This part carries a steel probe target over a thermocycler's 96 wells, so that a robot can learn where they are. Datum: middle of the well array, top of the rims.

- Wells: 12 x 8 at 9 mm pitch, 5.6 mm mouths, 17° included taper, 10 mm deep. Cups: 6.6 mm outside, not accurate, 10 mm high.
- Target: 39.5 mm square, corners R4, 4.75 mm thick, centred at (34, 0) within 0.1 mm, underside at 14.5 ± 0.02 mm, top flush with this part.
- Two 2.5 x 10 mm dowels, held firmly at (34, ±14), tops at 19 mm.
- Two M2 x 10 cap screws from below at (19, 0) and (49, 0), entering the target by 2 mm.
- Must conduct from screw heads to rims.
- 50 N down on the target; block up to 58 K warmer.
- Placed blind by one gloved hand; under 650 g, within 130 x 90 mm.
- Wiped with water or ethanol; 1,000 a year.

The rims give height and the tapers give place, so I separate the two jobs. A flat ceiling rests on the rims. A round 4.94 mm peg enters a well about 5 mm from the target's centre with 0.06 mm of play, measured 2 mm down. An oval peg 63 mm away fixes only the angle, because the warm block grows 0.08 mm over that distance and a second round peg would bind.

A 7 mm deep skirt clears the outer cups by 1.2 mm and brings the tapered noses within their 1.4 mm catch.

Aluminium 6061-T6 keeps the solid block near 480 g. It is milled from bar, since casting would still leave every working face to cut. Pegs, ceiling and through dowel holes share one clamping. The 40 mm recess leaves 0.25 mm round the target, so only the dowels locate it.

Anodising protects the outside and recess. The ceiling and holes stay bare to conduct. Counterbores sink the screw heads 4.5 mm above the ceiling face.

The model, in OpenSCAD:

```openscad
// Body. Z = 0 is the skirt's lower edge; the brief's datum, the top of the rims, is at Z = CAVITY_DEPTH.

$fn = 96;

LENGTH = 115.5;
WIDTH = 80;
HEIGHT = 26.25;
CORNER_R = 8;
COLUMNS = 12;
ROWS = 8;
WELL_PITCH = 9;
WELL_D = 5.6;
WELL_ANGLE = 17;
CAVITY_L = COLUMNS * WELL_PITCH;
CAVITY_W = ROWS * WELL_PITCH;
CAVITY_R = WELL_PITCH / 2;
CAVITY_DEPTH = 7;
LEAD_IN = 1;
PEG_X = 3.5 * WELL_PITCH;
PEG_Y = 0.5 * WELL_PITCH;
PEG_L = 2;  // the end of the straight part fits the well's cone, below any burr at the mouth
PEG_PLAY = 0.06;
PEG_D = round(100 * (WELL_D - 2 * PEG_L * tan(WELL_ANGLE / 2) - PEG_PLAY)) / 100;
OVAL_W = 3.5;
NOSE_L = 4;
NOSE_ANGLE = 15;  // from the axis: steep enough to slide home dry; the tips stay inside the skirt
TARGET_X = 34;
INSERT = 39.5;
INSERT_T = 4.75;
INSERT_R = 4;
GAP = 0.25;
RECESS = INSERT + 2 * GAP;
RECESS_R = INSERT_R + GAP;
SEAT_Z = HEIGHT - INSERT_T;
DOWEL_Y = 14;
DOWEL_SUNK = 0.25;
DOWEL_L = 10;
PRESS_D = 2.49;
DOWELS = [[0, DOWEL_Y], [0, -DOWEL_Y]];  // from the target's centre: the first dowel enters a round hole in the target, the second a slot
DOWEL_Z = HEIGHT - DOWEL_SUNK - DOWEL_L;  // pressed from below until the punch lands on a counterbore's floor
SCREW_L = 10;
SCREW_X = 15;
CLEAR_D = 2.4;
COUNTERBORE_D = 4.5;
ENTRY = 2;
SCREWS = [[-SCREW_X, 0], [SCREW_X, 0]];  // from the target's centre
HEAD_Z = SEAT_Z + ENTRY - SCREW_L;

eps = 0.01;

// Box with rounded corners; r2 is the corner radius at the top, about the same centres
module rounded_box(l, w, h, r, r2) {
    hull()
        for (x = [-1, 1], y = [-1, 1])
            translate([x * (l / 2 - r), y * (w / 2 - r), 0])
                cylinder(h = h, r1 = r, r2 = r2);
}

// Peg with its nose, PEG_D long in y and w wide in x
module peg(w) {
    hull()
        for (y = [-1, 1])
            translate([0, y * (PEG_D - w) / 2, CAVITY_DEPTH - PEG_L]) {
                cylinder(h = PEG_L + eps, d = w);
                translate([0, 0, -NOSE_L])
                    cylinder(h = NOSE_L, r1 = w / 2 - NOSE_L * tan(NOSE_ANGLE), r2 = w / 2);
            }
}

// Hole from the cavity's ceiling to the seat, counterbored up to floor_z
module counterbored_hole(d, floor_z) {
    translate([0, 0, CAVITY_DEPTH - eps])
        cylinder(h = floor_z - CAVITY_DEPTH + eps, d = COUNTERBORE_D);
    translate([0, 0, CAVITY_DEPTH])
        cylinder(h = SEAT_Z - CAVITY_DEPTH + eps, d = d);
}

module body() {
    difference() {
        rounded_box(LENGTH, WIDTH, HEIGHT, CORNER_R, CORNER_R);

        // Cavity with its lead-in
        translate([0, 0, -eps]) {
            rounded_box(CAVITY_L, CAVITY_W, CAVITY_DEPTH + eps, CAVITY_R, CAVITY_R);
            rounded_box(CAVITY_L + 2 * (LEAD_IN + eps), CAVITY_W + 2 * (LEAD_IN + eps),
                        LEAD_IN + eps, CAVITY_R + LEAD_IN + eps, CAVITY_R);
        }

        // Recess for the insert
        translate([TARGET_X, 0, SEAT_Z])
            rounded_box(RECESS, RECESS, INSERT_T + eps, RECESS_R, RECESS_R);

        // Counterbored holes for dowels and screws
        translate([TARGET_X, 0, 0]) {
            for (p = DOWELS)
                translate(p) counterbored_hole(PRESS_D, DOWEL_Z);
            for (p = SCREWS)
                translate(p) counterbored_hole(CLEAR_D, HEAD_Z);
        }
    }

    // Round and oval peg with their noses
    translate([PEG_X, PEG_Y, 0]) peg(PEG_D);
    translate([-PEG_X, PEG_Y, 0]) peg(OVAL_W);
}

body();
```
